This leg carries one front corner of a storage cabinet that straddles a toilet, with up to 520 N on it and a floor that is often wet. Measured up from its lower end, two 20 mm square rungs meet its rear face at 77 and 665 mm, and a 20 mm square post continues it flush from 838 mm. A steel tongue in the post, 17.6 x 16.8 mm, reaches 55 mm down into the leg and has an M5 thread 11 mm below the seam, facing rearward. The levelling foot screws into a 17.7 mm square plate fixed inside the lower end. The rear leg shares the drilling jig, and an M6 bolt crosses it from side to side at 77 mm. We need 40,000 a year.

The post and the tongue settle the section: 20 mm outside to be flush, and about 18 mm inside to take 17.6 mm. That is S235 tube, 20 x 20 x 1 mm, sawn square at 838 mm and powder coated after the rungs are welded on. Strength isn't the question. Over its whole length the tube buckles at π² x 210,000 x 4,340/838² = 12.8 kN, against 520 N.

A 5.5 mm hole through the rear wall only, 11 mm below the top, lets the M5 screw into the tongue. The 7 mm hole through both side walls at 77 mm is there because the jig drills it in every leg. It is spare in a front leg and will need plugging against water.

CAD program (FreeCAD, mm):

```python
"""Front leg."""

import FreeCAD as App
import Part
from FreeCAD import Vector

TUBE, WALL = 20, 1
FOOT_H = 7
LOW_Z = 84
SEAM_Z = 845
LOCK_DROP = 11  # lock screw under the seam
M5_CLEAR = 5.5
M6_CLEAR = 7

length = SEAM_Z - FOOT_H


def rounded_bar(width, radius):
    box = Part.makeBox(width, width, length, Vector(-width / 2, -width / 2, 0))
    uprights = [e for e in box.Edges if e.BoundBox.ZLength > length / 2]
    return box.makeFillet(radius, uprights)


bar = rounded_bar(TUBE, WALL + 1)
bore = rounded_bar(TUBE - 2 * WALL, 1)

# all legs are drilled for the rear leg's M6 bolt; domed plugs shut the spare hole from both sides
low_hole = Part.makeCylinder(
    M6_CLEAR / 2, TUBE, Vector(-TUBE / 2, 0, LOW_Z - FOOT_H), Vector(1, 0, 0)
)
lock_hole = Part.makeCylinder(
    M5_CLEAR / 2,
    WALL,
    Vector(0, TUBE / 2, SEAM_Z - LOCK_DROP - FOOT_H),
    Vector(0, -1, 0),
)

result = bar.cut(bore).cut(low_hole).cut(lock_hole)
Part.show(result)
```
